This is the gas-side body of a hand-operated diaphragm valve, the first shut-off on a nitrogen or argon line. Heights are from the centre of its seating face.

- Base: 28.6 mm square station. Four M4 × 12 screws, heads 7 mm across, on a 21.8 mm square must reach 5 mm into it. Gas enters by a 4.6 mm port at the centre and leaves by one 7.75 mm to the right.
- Port seals: 7.2 mm across, 1.6 mm high, squeezed 0.4 mm; facing recess 7.4 × 0.6 mm.
- Diaphragm: 18.8 mm across, its rim clamped outside 16.5 mm, 25.5 mm up. Its underside domes up 0.6 mm.
- Plastic seat ring: 7.06 mm outside, 4.6 mm bore, 2.25 mm high. The diaphragm moves down 0.5 mm and must squeeze it 0.02 mm. Over the seat's bore the pushing face is 0.05 mm higher than at its centre.
- A nut, M20 × 1, threaded from 20 to 25 mm up, holds the bonnet against 270 N from the spindle plus 10.3 bar gas.
- 1,000 a year, no castings.

Sealing depends on three features lying true to each other: the diaphragm's rim, the seat pocket and the nut's thread. I turn all three in one chucking from 316L bar, then mill the square foot and electropolish.

The seat pocket's floor lies 2.08 mm below the rim: 2.25 − 0.6 + 0.5 − 0.05 − 0.02. A wall 0.5 mm thick stands round the pocket and is swaged inward to hold the ring, so no glue meets the gas.

The outgoing gas needs a hole in the ring-shaped floor between that wall, at 4 mm radius, and the chamber's side, at 8.25 mm. A 3.5 mm hole at 6.2 mm radius just fits. The port below is at 7.75 mm, so the two holes are offset and overlap inside the foot.

The foot is 11 mm high, with corner pockets down to 7 mm. An M4 × 12 screw then reaches 5 mm into the base. The pockets' 3.8 mm corner radius is centred on the screw and clears its head by 0.3 mm.

The part in FreeCAD (millimetres):

```python
"""Manual body."""

import math
import FreeCAD as App
import Part
from FreeCAD import Vector

UP = Vector(0, 0, 1)
DOWN = Vector(0, 0, -1)
DRILL_POINT = 140  # degrees
EDGE = 0.3
WIDTH = 28.6
FLANGE_H = 7
BOLT_SQUARE = 21.8
BOLT_HOLE = 4.4
PORT_STEP = 7.75
PORT_D = 4.6
LAND_D = 7.4
LAND_DEPTH = 0.6
SIDES = (-BOLT_SQUARE / 2, BOLT_SQUARE / 2)  # each bolt hole holds an M4 socket screw
CORNERS = [(x, y) for x in SIDES for y in SIDES]
DOME = 0.6
STROKE = 0.5
RIM_D = 18.8
CHAMBER_D = 16.5
CHAMBER_DEPTH = 1.6
SEAT_D, SEAT_H, SWAGE_WALL, SEAT_SQUEEZE = 7, 2.25, 0.5, 0.02
CROWN_R = 50  # the face that pushes the diaphragm is domed to this radius
CROWN_RISE = round(PORT_D**2 / (8 * CROWN_R), 2)  # over the seat's bore
SEAT_SINK, SWAGE_SINK = SEAT_H - DOME + STROKE - CROWN_RISE - SEAT_SQUEEZE, 0.5  # under the lip
RISER_X, RISER_D, RISER_FOOT, SIDE_PORT_DEPTH = 6.2, 3.5, 2.5, 5.5
PLINTH_H, POCKET_R = 11, 3.8
MANUAL_NECK_D, MANUAL_NECK_Z, MANUAL_LIP = 20.5, 17.3, 25.5
THREAD_D, THREAD_PITCH, THREAD_START, THREAD_END = 20, 1, 19.3, 24.5
THREAD_RELIEF = THREAD_D - 1.6 * THREAD_PITCH  # DIN 76


def steps(*rows, start=0):
    """Diameters along z, each given with the height at which it ends."""
    cylinders = []
    for d, end in rows:
        cylinders.append(Part.makeCylinder(d / 2, end - start, Vector(0, 0, start)))
        start = end
    return cylinders


def circles(piece, *places):
    """The round edges at these diameters and heights."""
    return [e for e in piece.Edges if isinstance(e.Curve, Part.Circle) for d, z in places
            if abs(e.Curve.Radius - d / 2) < 1e-4 and (e.Curve.Center - Vector(0, 0, z)).Length < 1e-4]


def milled(at, way, d, depth):
    return Part.makeCylinder(d / 2, depth, at, way)


def drilled(at, way, d, depth):
    point = d / 2 / math.tan(math.radians(DRILL_POINT / 2))
    tip = Part.makeCone(d / 2, 0, point, at + way * depth, way)
    return milled(at, way, d, depth).fuse(tip)


def port(at, way, depth):
    """A gas passage with the counterbore of its C-seal."""
    return [drilled(at, way, PORT_D, depth), milled(at, way, LAND_D, LAND_DEPTH)]


# The square foot, with pockets for the screw heads
body = Part.makeBox(WIDTH, WIDTH, PLINTH_H, Vector(-WIDTH / 2, -WIDTH / 2, 0))
pocket = Part.makeBox(WIDTH, WIDTH, PLINTH_H, Vector(-WIDTH / 2, -WIDTH / 2, FLANGE_H))
upright = [e for e in pocket.Edges if e.BoundBox.ZLength > PLINTH_H / 2]
pocket = pocket.makeFillet(POCKET_R, upright)
pocket_at = (BOLT_SQUARE + WIDTH) / 2 - POCKET_R
for x in (-pocket_at, pocket_at):
    for y in (-pocket_at, pocket_at):
        body = body.cut(pocket.translated(Vector(x, y, 0)))

# Neck, thread and rim
body = body.multiFuse(steps((MANUAL_NECK_D, MANUAL_NECK_Z), (THREAD_RELIEF, THREAD_START),
                            (THREAD_D, THREAD_END), (RIM_D, MANUAL_LIP))).removeSplitter()
body = body.makeChamfer(EDGE, circles(body, (THREAD_D, THREAD_END), (MANUAL_NECK_D, MANUAL_NECK_Z)))

# The room under a diaphragm, with the thin wall that is swaged onto the seat
chamber_floor = MANUAL_LIP - CHAMBER_DEPTH
for bore in steps((CHAMBER_D, MANUAL_LIP), start=chamber_floor):
    body = body.cut(bore)
body = body.multiFuse(steps((SEAT_D + 2 * SWAGE_WALL, MANUAL_LIP - SWAGE_SINK), start=chamber_floor)).removeSplitter()
for bore in steps((PORT_D, MANUAL_LIP - SEAT_SINK), (SEAT_D, MANUAL_LIP)):
    body = body.cut(bore)

# Bolt holes, ports and the riser that leads the side port up to the chamber
holes = [drilled(Vector(x, y, 0), UP, BOLT_HOLE, FLANGE_H + EDGE) for x, y in CORNERS]
holes.append(milled(Vector(0, 0, 0), UP, LAND_D, LAND_DEPTH))
holes += port(Vector(PORT_STEP, 0, 0), UP, SIDE_PORT_DEPTH)
holes.append(drilled(Vector(RISER_X, 0, chamber_floor), DOWN, RISER_D, chamber_floor - RISER_FOOT))
for hole in holes:
    body = body.cut(hole)

result = body.removeSplitter()
Part.show(result)
```
